Between an excavator's oil tank and its pump door a gap has to be closed against rain and dirt, over a urea tank that is filled from above; 100 covers a year. Rearward from the tank's end, up from the deck and inward from the house's side, the tank's top lies 975 mm up with a 75 mm rounded edge, the door begins at 425 mm, and a 60 mm post stands from 382 mm with its face 3 mm in, rises past the tank's height, and has M8 threads at 404 mm, 300 and 750 mm up. Inward from the post runs a wall, also higher than the tank, with its face at 413 mm. Lugs with M8 threads lie under the top at 52 mm (85 and 510 mm in) and at 353 mm (510 mm in), the 80 mm filler neck rises at 200 mm, 235 mm in, and the cover must come off for repairs.

Top and side close together, so one 3 mm sheet of S235 is bent over at the tank's own 75 mm radius. A 60 mm bend would stand 6 mm proud of the tank's corner, and no rubber strip would lie on both. The cover is 409 mm long and leaves 10 mm to the tank and 6 mm to the door. The bend stiffens it, and no corner seam can leak.

The post stands higher than the cover. I cut away the upper rear corner, 39 mm long and 80 mm deep, so that the sheet passes in front of the post and still laps it below. The cut crosses the whole top and leaves a slot 33 mm wide to the wall and 522 mm long. Rain and dirt would get in there, through the 10 mm gaps along the tank and round the filler neck, and through the 2 mm between the cut and the post's front, which grow to 18 mm at the post's corners, as these are rounded by 16 mm.

So two 3 mm rubber strips are glued on the cover's outside. One is 40 mm wide and follows the whole edge at the tank, over top, bend and side, with 15 mm on the cover and 15 mm lapping the tank. The other is 60 mm wide and closes the slot: it has 13 mm on the cover, clear of the rear lug's washer, spans the 33 mm and turns 14 mm up the wall. Its free part folds up past the post when the cover comes off. A rubber ring of 76 mm bore and 140 mm outside diameter is pushed down over the neck and laps the cover by 20 mm. A bead of sealant fills the gap at the post, over foam cord at the two corners, and is cut through before the cover comes off.

Five 12 mm holes take M8 screws: two into the post and three into the lugs. They give 2 mm each way, because welded neighbours of this size can lie 2 mm off; the usual 9 mm holes would give only 0.5 mm. Washers of 24 mm under the screws' heads cover the holes. A 100 mm hole leaves 10 mm round the filler neck, so the urea tank is filled with the cover in place. The blank is laser-cut with all its holes, bent and painted, and then the strips are glued on.

The model, in build123d, shows the sheet alone, without the rubber, the sealant and the washers:

```python
"""Side cover. x runs rearward, y outward and z up; the brief's zero, at the tank's end, the house's side and the deck, lies at (900, 1495, 1500)."""

import math
from build123d import *

CLEAR = {3: 3.2, 6: 6.6, 8: 9, 10: 11, 12: 13.5, 16: 18, 20: 22, 24: 26, 36: 39, 48: 50}
HALF_W = 1495
TAIL_X = 3120
SEAM = 8
DECK_Z = 1500
SKIN = 3
WALL_T = 4
POST = 60
HOOD_X = 1315
HOOD_END = TAIL_X - SEAM
POST_X = (220, 1312, HOOD_END - POST / 2)
DOOR_Z = (DECK_Z + 6, 2550)
TANK_Y = (910, HALF_W)
TANK_TOP = 2475
TANK_RIM = 7.5
OIL_X = (345, 900)
OIL_TANK_R = 75
SIDE_COVER_X = (910, 1319)
SIDE_COVER_HOLE = CLEAR[8] + 3  # gives the M8 screws 2 mm each way, as post and lugs are welded on
COVER_LUG_L = 60
COVER_LUG_Y = (985, 1410)
UREA_NECK = 80
UREA_TANK = (1100, 1180, 310, 380)
CUT = Mode.SUBTRACT


def polar(r, angle, centre=(0, 0)):
    return centre[0] + r * math.cos(math.radians(angle)), centre[1] + r * math.sin(math.radians(angle))


def heading(a, b):
    return math.degrees(math.atan2(b[1] - a[1], b[0] - a[0]))


def route(corners, closed=False):
    """Lines and arcs through corners (x, y) or (x, y, radius)."""
    points, stops, edges = [Vector(*c[:2]) for c in corners], [], []
    for k, (corner, p) in enumerate(zip(corners, points)):
        if len(corner) == 2:
            stops.append((p,))
            continue
        a, b, r = (points[k - 1] - p).normalized(), (points[(k + 1) % len(points)] - p).normalized(), corner[2]
        half = math.acos(a.dot(b)) / 2
        stops.append((p + a * (r / math.tan(half)), p + (a + b).normalized() * (r / math.sin(half) - r), p + b * (r / math.tan(half))))
    for k, stop in enumerate(stops):
        if len(stop) == 3:
            edges.append(Edge.make_three_point_arc(*stop))
        if closed or k + 1 < len(stops):
            edges.append(Edge.make_line(stop[-1], stops[(k + 1) % len(stops)][0]))
    return Wire(edges)


def face_up(wire):
    face = Face(wire)
    return face if face.normal_at().Z > 0 else -face


def outline(*corners):
    return face_up(route(corners, closed=True))


def beside(corners, t):
    """The same open route, t to its left."""
    ways, moved = [heading(a, b) for a, b in zip(corners, corners[1:])], []
    for corner, before, after in zip(corners, ways[:1] + ways, ways + ways[-1:]):
        turn = (after - before + 180) % 360 - 180
        point = polar(t / math.cos(math.radians(turn / 2)), before + turn / 2 + 90, corner)
        moved.append((*point, corner[2] - (t if turn > 0 else -t)) if len(corner) == 3 else point)
    return moved


def strip(corners, t):
    """The section of a folded sheet that lies on the left of the route."""
    return outline(*corners, *beside(corners, t)[::-1])


def disc(d, centre=(0, 0)):
    return Face(Wire.make_circle(d / 2, Plane(origin=centre)))


def plate(face, t, mode=Mode.ADD):
    """Extrudes the face to thickness t about its own plane."""
    extrude(Pos(face.normal_at() * (-t / 2)) * face, amount=t, mode=mode)


def pierce(*faces, depth=8000):
    extrude([Pos(f.normal_at() * (-depth / 2)) * f for f in faces], amount=depth, mode=CUT)


def holes(d, points, plane=Plane.XY, depth=8000):
    pierce(*[plane * disc(d, p) for p in points], depth=depth)


def block(x0, x1, y0, y1, z0, z1, r=0, mode=Mode.ADD):
    """A box between these faces, its edges rounded by r."""
    box = Solid.make_box(abs(x1 - x0), abs(y1 - y0), abs(z1 - z0), Plane(origin=(min(x0, x1), min(y0, y1), min(z0, z1))))
    add(box.fillet(r, box.edges()) if r else box, mode=mode)


def flank(y, x=0, z=0):
    """Stands a plate that is drawn in (x, z) at this y."""
    return Pos(x, y, z) * Rot(90, 0, 0)


SIDE_COVER_SCREWS = [(POST_X[1] - 8, z) for z in (1800, 2250)]
COVER_LUGS = [Pos(x, y, TANK_TOP - SKIN) * Rot(0, 0, turn) * flank(0)
              for x, y, turn in ((OIL_X[1] - TANK_RIM, COVER_LUG_Y[0], 0), (OIL_X[1] - TANK_RIM, COVER_LUG_Y[1], 0), (HOOD_X - WALL_T / 2, COVER_LUG_Y[0], 180))]
COVER_TOP_SCREWS = [tuple((at * Pos(COVER_LUG_L, 0, 0)).position)[:2] for at in COVER_LUGS]

x0, x1 = SIDE_COVER_X
with BuildPart() as cover:
    plate(Plane.YZ.offset((x0 + x1) / 2) * strip([(TANK_Y[0], TANK_TOP), (HALF_W, TANK_TOP, OIL_TANK_R), (HALF_W, DOOR_Z[0])], -SKIN), x1 - x0)
    block(POST_X[1] - POST / 2 - 2, x1, 0, HALF_W, TANK_TOP - 80, TANK_TOP, mode=CUT)  # a rubber strip closes the slot that this leaves at the wall
    holes(SIDE_COVER_HOLE, SIDE_COVER_SCREWS, Plane.XZ)
    holes(SIDE_COVER_HOLE, COVER_TOP_SCREWS)
    holes(100, [(UREA_TANK[0], UREA_TANK[1] + UREA_NECK)])

result = cover.part
```
